- Closes the rear of a sheet cover over a servo motor, to keep dust and knocks off its encoder.
- Datum: the motor's axis.
- Cover: 2 mm steel sheet, open at the bottom. Inside it is 204 wide, its top is 97 above the axis, and both upper corners are cut off by 24 × 24, with inside bends of radius 3. Its legs end 80 below the axis.
- The closing piece sits inside the cover, flush with its rear edge, and becomes one unit with it.
- Motor: 174 square. Its encoder ends 5 before the cover's rear edge.
- No load but handling. Hands touch the edges.
- 3,000 a year.

A flat blank does this job. It is laser cut from the same 2 mm DC01 as the cover, so that the two weld evenly, and it leaves 3 mm to the encoder.

Its upper outline follows the cover's inside: 204 mm wide, with the two cut corners and 3 mm roundings at the bends. The lower edge is free. I take it to 97 mm below the axis, which hides the 174 mm motor with 10 mm to spare. Below the cover's legs the corners slope inward and are rounded by 5 mm, so no sharp tip hangs out.

The blank is tumbled to break its edges before welding. Powder coating follows afterwards, so the weld is covered too.

CAD program (CadQuery, mm):

```python
"""Cover end."""

import cadquery as cq

COVER_WIDE, COVER_TOP, SHEET = 204, 97, 2
HALF_COVER = COVER_WIDE / 2
radius = 1.5 * SHEET

# The outline of the plate that closes a bent wrap.
edge = [
    (-HALF_COVER, -80),
    (-HALF_COVER, COVER_TOP - 24),
    (24 - HALF_COVER, COVER_TOP),
    (HALF_COVER - 24, COVER_TOP),
    (HALF_COVER, COVER_TOP - 24),
    (HALF_COVER, -80),
    (HALF_COVER - 18, -COVER_TOP),
    (18 - HALF_COVER, -COVER_TOP),
]

plate = cq.Workplane("XY").polyline(edge).close().extrude(SHEET)
plate = plate.edges("|Z").filter(lambda e: e.Center().y > 0).fillet(radius)
plate = plate.edges("|Z and <Y").fillet(5)

result = plate
```
